Four 5 mm motor leads leave a plug, cross a running belt pulley and enter a tube in the middle of a robot's forearm drive. Design what carries them across. Datum: the drive's axis and its mounting plate; the plug lies at 0°.

- Plug: centre 41 mm out, 12 x 26 with its long sides along 72°, and it lifts straight off.
- Pulley and shaft reach 20.5 high; the belt's back runs at 25 radius and leaves towards 72°.
- Tube: 15.875 outside, ending 27 high. It turns ±180° with the forearm and needs a bearing at this end.
- Two M4 threads in the plate, on the 154° spoke at 38 mm, 20 apart across it.
- The cover leaves 55 mm of height.
- The leads must be tied down, and not bend tighter than 15 mm.
- The belt must be changeable with the leads still threaded.
- 800 a year.

The guide stands on one foot, beside the belt and 5 mm clear of it. With the plug pulled and two screws out, guide and leads lift together and the belt passes over them.

From the foot a bridge crosses 2 mm above the pulley. It has a 16.3 mm bore from below, in which the tube's end turns, and a 13.5 mm way above it with a flared mouth. The step covers the tube's edge, so the leads never rub on it.

Between the tube and the plug stands a half-round saddle of 12.5 mm radius. The leads arch over it with their centres at 18 to 23 mm, and a slot through it takes a cable tie. Bridge and saddle are cut off 29 mm out. The plug stands 18° askew to that cut and clears the bridge's nearest corner by 3.2 mm, so it can lift past.

The loads are small, but the form has undercuts from several sides. Printing in PA12 needs no mould for it, and nylon runs well against the slowly turning tube.

The part in build123d (millimetres):

```python
"""Lead guide. A foot beside the belt, a bridge over the pulley that sheathes the guide tube's end, and a saddle that the leads are tied to."""

import math
from collections import namedtuple
from build123d import *

CUT = Mode.SUBTRACT


def near(y, x=0, z=0):
    return Plane((x, y, z), (1, 0, 0), (0, -1, 0))


def fore(x, y=0, z=0):
    return Plane((x, y, z), (0, 1, 0), (1, 0, 0))


def aft(x, y=0, z=0):
    return Plane((x, y, z), (0, -1, 0), (-1, 0, 0))


def within(place, plane):
    """A plane of the link, as the piece at that place sees it."""
    return Plane(place.inverse() * plane.location)


def spun(plane, angle):
    return Plane(plane.location * Rot(0, 0, angle))


def spoke(r, angle, at=(0, 0)):
    return at[0] + r * math.cos(math.radians(angle)), at[1] + r * math.sin(math.radians(angle))


def ring(r, count, start=0, at=(0, 0)):
    return [spoke(r, start + k * 360 / count, at) for k in range(count)]


def corners(w, h, at=(0, 0)):
    return [(at[0] + i * w / 2, at[1] + j * h / 2) for i, j in ((1, 1), (-1, 1), (-1, -1), (1, -1))]


Bolts = namedtuple("Bolts", "plane at m length grip")
Thread = namedtuple("Thread", "pitch drill clear head key sink")
METRIC = {3: Thread(0.5, 2.5, 3.4, 5.5, 2.5, 6.5), 4: Thread(0.7, 3.3, 4.5, 7, 3, 8), 5: Thread(0.8, 4.2, 5.5, 8.5, 4, 10),
          6: Thread(1, 5, 6.6, 10, 5, 11), 8: Thread(1.25, 6.8, 9, 13, 6, 15), 10: Thread(1.5, 8.5, 11, 16, 8, 18),
          12: Thread(1.75, 10.2, 13.5, 18, 10, 20), 16: Thread(2, 14, 18, 24, 14, 26)}
FLAT, MIDDLE = Plane.XY, ((0, 0),)
ELBOW_RISE = 100
BACK_X = 22
BACK = aft(BACK_X, 0, ELBOW_RISE)
J4_PLATE_T = 10
GUIDE_D = 15.875
GUIDE_FROM = -15
LEAD_WAY = 13.5
LEAD_SPAN = 41
LEAD_ANGLE = 18
BRIDGE_FROM = 22.5
BRIDGE_TO = 31
BRIDGE_FOOT_R, BRIDGE_FOOT_ANGLE = 38, 172
SOCKET_W = 12
LEAD_GUIDE_AT = BACK.offset(J4_PLATE_T).location * Rot(0, 0, LEAD_ANGLE)
LEAD_GUIDE_BOLTS = Bolts(BACK.offset(J4_PLATE_T), ring(10, 2, BRIDGE_FOOT_ANGLE + 90, spoke(BRIDGE_FOOT_R, BRIDGE_FOOT_ANGLE)), 4, 40, BRIDGE_TO)


def rod(plane, d, start, end, at=MIDDLE, mode=Mode.ADD):
    """Cylinders square to a plane, between two heights."""
    with BuildSketch(plane.offset(min(start, end))) as s:
        with Locations(*at):
            Circle(d / 2)
    extrude(s.sketch, abs(end - start), dir=plane.z_dir, mode=mode)


def slab(plane, sketch, start, end, mode=Mode.ADD):
    extrude(plane.offset(min(start, end)) * sketch, abs(end - start), dir=plane.z_dir, mode=mode)


def turned(plane, profile, at=MIDDLE, mode=Mode.ADD):
    """A profile of (radius, height) or (radius, height, corner radius), revolved about the plane's normal."""
    solid = Solid.revolve((Plane.XZ * outline(profile)).face(), 360, Axis.Z)
    add([plane.location * Pos(u, v) * solid for u, v in at], mode=mode)


def outline(points):
    """A polygon; a third number rounds that corner."""
    with BuildSketch() as s:
        flat = [p[:2] for p in points]
        turn = sum(a[0] * b[1] - a[1] * b[0] for a, b in zip(flat, flat[1:] + flat[:1]))
        Polygon(*(flat if turn > 0 else flat[::-1]), align=None)
        for p in points:
            if len(p) > 2:
                fillet(s.vertices().sort_by_distance((*p[:2], 0))[0], p[2])
    return s.sketch


def oblong(w, h, r=0, at=(0, 0)):
    return outline([(*p, r) if r else p for p in corners(w, h, at)])


def stadium(r0, r1, x1):
    """Two circles, at 0 and x1, and their tangents."""
    way, slope = math.copysign(1, x1), (r0 - r1) / x1
    rise = math.sqrt(1 - slope ** 2)
    with BuildSketch() as s:
        with BuildLine():
            a = ThreePointArc((r0 * slope, r0 * rise), (-way * r0, 0), (r0 * slope, -r0 * rise))
            b = ThreePointArc((x1 + r1 * slope, -r1 * rise), (x1 + way * r1, 0), (x1 + r1 * slope, r1 * rise))
            Line(a @ 1, b @ 0)
            Line(b @ 1, a @ 0)
        make_face()
    return s.sketch


def cleared(bolts, plane=None, sunk=0):
    """Clearance holes through the grip, and counterbores above it."""
    plane, size = plane or bolts.plane, METRIC[bolts.m]
    rod(plane, size.clear, 0, bolts.grip, bolts.at, CUT)
    if sunk:
        rod(plane, size.sink, bolts.grip, bolts.grip + sunk, bolts.at, CUT)


foot, saddle, way = spun(FLAT, BRIDGE_FOOT_ANGLE - LEAD_ANGLE), near(0, LEAD_SPAN / 2, BRIDGE_TO), LEAD_WAY / 2
with BuildPart() as p:
    slab(foot, oblong(16, 30, 4, (BRIDGE_FOOT_R, 0)), 0, BRIDGE_TO)
    slab(foot, stadium(11, 7, BRIDGE_FOOT_R), BRIDGE_FROM, BRIDGE_TO)
    slab(FLAT, stadium(11, 7, LEAD_SPAN - SOCKET_W), BRIDGE_FROM, BRIDGE_TO)
    turned(FLAT, [(0, BRIDGE_FROM), (way, BRIDGE_FROM), (way, BRIDGE_TO - 2), (way + 1, BRIDGE_TO), (0, BRIDGE_TO)], mode=CUT)
    with BuildSketch() as arch:
        Circle(LEAD_SPAN / 2 - way - 1.25)
        split(bisect_by=Plane.ZX)
    slab(saddle, arch.sketch, -5, 5)
    slab(saddle, oblong(4.5, 2.5, at=(0, 4)), -5, 5, CUT)  # for the tie
    split(bisect_by=fore(LEAD_SPAN - SOCKET_W), keep=Keep.BOTTOM)  # the plug lifts past it
    rod(FLAT, GUIDE_D + 0.4, BRIDGE_FROM, BACK_X - J4_PLATE_T - GUIDE_FROM + 1, mode=CUT)
    cleared(LEAD_GUIDE_BOLTS, within(LEAD_GUIDE_AT, LEAD_GUIDE_BOLTS.plane))

result = p.part
```
